The lower chamber of a small immersed pump needs its side wall. That wall must also let out about 5 L/min as a stream toward the front of the bath, to stir it when the pump's outlet is shut. Pressure inside is then 0.24 bar; water, glycol or oil, −20 to 200 °C.

Datum: casing centre, upper face of the bottom plate; angles anticlockwise from the right, seen from above; 90° is forward; mm.
- Plates above and below, 1.5 thick, held 14 apart by 6 mm sleeves at radius 41, at 90, 210 and 330°. Locating slots, 1.1 × 5.7, at radius 37.4: below at 0, 120 and 240°, above at 60, 180 and 300°.
- Impeller: 53 across, axis 7 forward of centre.
- Heating and cooling coils surround the pump. At 110° a gap between their turns is open from z 4.3 to 10.1.

We build 1,500 pumps a year.

A strip of 0.8 mm 304 makes this wall: laser-cut flat with its tabs and opening, rolled to a ring, welded and passivated. Hoop stress is only 0.024 × 37/0.8 = 1 MPa, so the thin strip is chosen for easy rolling.

The inner radius is 37 mm. That leaves 3.5 mm in front of the offset impeller and 17.5 mm behind it, a passage that widens as in a volute. The ring is 14 mm high, like the sleeves. Three tabs on each edge, 1.3 mm high, drop into the plates' slots and keep it from turning. They don't set its angle alone: being evenly spaced, they also let the ring in turned by 120° or 240°, or upside down, six ways in all, and only one aims the stream as wanted. The assembler must set the opening beside the sleeve at 90°, on its left as seen from above, and check this before the casing's nuts are tightened.

The opening sits at 110°, clear of the sleeve at 90°. It is 4 mm high, from z 5 to 9, so the stream passes between the coils' turns. It is 9° or 5.8 mm long, 23 mm² in all. At 0.24 bar water leaves at 6.9 m/s, and with a flow factor of 0.6 that is 5.8 L/min.

The model, in build123d:

```python
"""Jet band."""

from build123d import *

BAND_R, BAND_T, BAND_H, TAB_ARC, TAB_H, TABS_BELOW, TABS_ABOVE = 37, 0.8, 14, 8, 1.3, 0, 60
JET_AT = 110
JET_ARC = 9
JET_H = 4
UP = (Align.CENTER, Align.CENTER, Align.MIN)
CUT = Mode.SUBTRACT


def ring(d, bore, length):
    with BuildPart() as sleeve:
        Cylinder(d / 2, length, align=UP)
        Cylinder(bore / 2, length, align=UP, mode=CUT)
    return sleeve.part


def band_sector(z, height, arc):
    with BuildPart() as sector:
        with BuildSketch(Plane.XZ.rotated((0, 0, -arc / 2))), Locations((BAND_R, z)):
            Rectangle(BAND_T, height, align=Align.MIN)
        revolve(revolution_arc=arc)
    return sector.part


def make_band():
    below, above = band_sector(-TAB_H, TAB_H, TAB_ARC), band_sector(BAND_H, TAB_H, TAB_ARC)
    with BuildPart() as band:
        add(ring(2 * (BAND_R + BAND_T), 2 * BAND_R, BAND_H))
        with PolarLocations(0, 3, TABS_BELOW):
            add(below)
        with PolarLocations(0, 3, TABS_ABOVE):
            add(above)
    return band.part


jet = band_sector((BAND_H - JET_H) / 2, JET_H, JET_ARC)
with BuildPart() as band:
    add(make_band())
    add(jet, rotation=(0, 0, JET_AT), mode=CUT)

result = band.part
```
